- Keeps a flat row of cables and hoses from dropping out of a channel in the underside of a robot's carriage.
- The channel is 92 wide and 12 deep; the cables are up to 8 mm thick.
- M4 threads lie 53 mm either side of the channel's middle.
- At one of the places a hose coupling begins 64 mm from the middle.
- Load: under 10 N of hanging cable at each strap, with the carriage starting and stopping all day.
- Edges must not cut a cable's jacket. Paint mist.
- Four on each machine, 240 a year.

With so little load a flat strip will do: 2 mm DC01, laser-cut, 120 × 16. Even if all 10 N hung at the middle of the 106 mm span, it would bend by about 0.1 mm at 25 MPa.

The length leaves 7 mm beyond each hole's centre, and still passes the coupling with 4 mm to spare. The cables are thinner than the channel is deep, so the strap needs no joggle and lies flat on the plate.

Corners have a 4 mm radius. The strip is tumbled before powder coating, which takes the laser's burr off the edges that the cables rest on. The holes are 4.5 mm.

CAD program (CadQuery, mm):

```python
"""Cable strap."""

import cadquery as cq

CLEAR = {3: 3.4, 4: 4.5, 5: 5.5, 6: 6.6, 8: 9, 10: 11, 12: 13.5}
SHEET = 2
STRAP_SIZE = (16, 120)
STRAP_HOLES = [(0, -53), (0, 53)]


def make_cable_strap():
    return (
        cq.Workplane("XY")
        .box(*STRAP_SIZE, SHEET, centered=(True, True, False))
        .edges("|Z")
        .fillet(4)
        .faces(">Z")
        .workplane(origin=(0, 0, SHEET))
        .pushPoints(STRAP_HOLES)
        .hole(CLEAR[4])
    )


result = make_cable_strap()
```
